At both ends of a motor's welded stator stack, a step 5 mm deep centres the end bracket. Ten of these pieces build each step.
- Outline, flush with the stack: a 60 mm cross with arms 40 wide, corners cut at 30.4 from the axis, R3.
- Bracket spigot: 55.97 mm across. The step's bore is finished to 56 H7 in the welded stack, true to the stator's bore.
- Four M3 screws pass at (17, 26.2) mm from the axis and each quarter turn.
- A 2.5 mm spring pin is pressed in at (26.2, 17).
- The sheets must stay in line until welded. The neighbouring sheets have 2 mm pegs 0.25 high, or matching pits, at (-17, 26.2), (-26.2, -17) and (17, -26.2).
- At those three places the rear bracket's face has open M3 tapped holes; the front bracket's face is plain.
- The bracket face must carry protective earth.
- Torque through the joint: 3.8 N m at peak.
- 400,000 a year.

Ten pieces for 5 mm makes each 0.5 mm thick, and 400,000 a year suits a progressive die.

The ring lies beyond the toothed core and has no magnetic work to do, so electrical steel brings nothing. Its insulating coat would even block the earth path. Bare DC01 conducts from face to face.

The bore leaves 2 mm of steel at the flats and 2.4 mm at the cut corners. Screw holes are 3.4 mm, with 1.5 mm left between each and the register. The die leaves stock in the bore, which is ground to 56 mm once the stack is welded. That removes the stacking error between sheets.

Three half-sheared pegs, 2 mm across and 0.25 mm high, key each sheet into the next. The fourth corner has the 2.5 mm hole for the spring pin instead. All pegs point to the rear: those of the last sheet stand in the rear bracket's M3 holes, and the front bracket meets only pits, so both brackets bed flat on bare steel.

The part in OpenSCAD (millimetres):

```openscad
// End lamination. Toothless and of bare steel: those at each end of the stack make the step that centres a bracket, and the face that earths the stack.

$fn = 96;

FRAME = 60;
ARM = 40;
WAIST = 30.4;  // axis to the flat at the root of each relief
ARM_R = 3;
SCREW_ACROSS = 17;
SCREW_OUT = 26.2;
M3_CLEAR = 3.4;
REGISTER_D = 56;  // H7; in the stack it is ground after welding, true to the stator's bore
PIN_D = 2.5;  // ISO 8752
SHEET = 0.5;
INTERLOCK = [2, 0.25];  // half-sheared pegs that lock each sheet into the next: across, high
eps = 0.01;

function turned(p, angle) = [
    p.x * cos(angle) - p.y * sin(angle),
    p.x * sin(angle) + p.y * cos(angle)
];

QUARTERS = [0, 90, 180, 270];
BODY_SCREWS = [for (a = QUARTERS) turned([SCREW_ACROSS, SCREW_OUT], a)];
CAP_SCREWS = [for (a = QUARTERS) turned([-SCREW_ACROSS, SCREW_OUT], a)];
// in the stack, the corners that the body screws leave free
INTERLOCKS = [for (i = [0:2]) CAP_SCREWS[i]];
PIN_PLACE = CAP_SCREWS[3];

function section_corners() =
    let (half = FRAME / 2, arm = ARM / 2, root = WAIST * sqrt(2) - arm)
    [for (a = QUARTERS, p = [[half, arm], [root, arm], [arm, root], [arm, half]]) turned(p, a)];

module body_section() {
    offset(r = -ARM_R) offset(delta = ARM_R)
        offset(r = ARM_R) offset(delta = -ARM_R)
            polygon(section_corners());
}

// A sheet of the outline given as child, with a peg on top and a pit underneath at each place.
module interlocked(places) {
    d = INTERLOCK[0];
    high = INTERLOCK[1];
    difference() {
        union() {
            linear_extrude(SHEET) children();
            for (p = places)
                translate(p) cylinder(d = d, h = SHEET + high);
        }
        for (p = places)
            translate([p.x, p.y, -eps]) cylinder(d = d, h = high + eps);
    }
}

module outline() {
    difference() {
        body_section();
        circle(d = REGISTER_D, $fn = 192);
        for (p = BODY_SCREWS)
            translate(p) circle(d = M3_CLEAR);
        translate(PIN_PLACE) circle(d = PIN_D);
    }
}

interlocked(INTERLOCKS) outline();
```
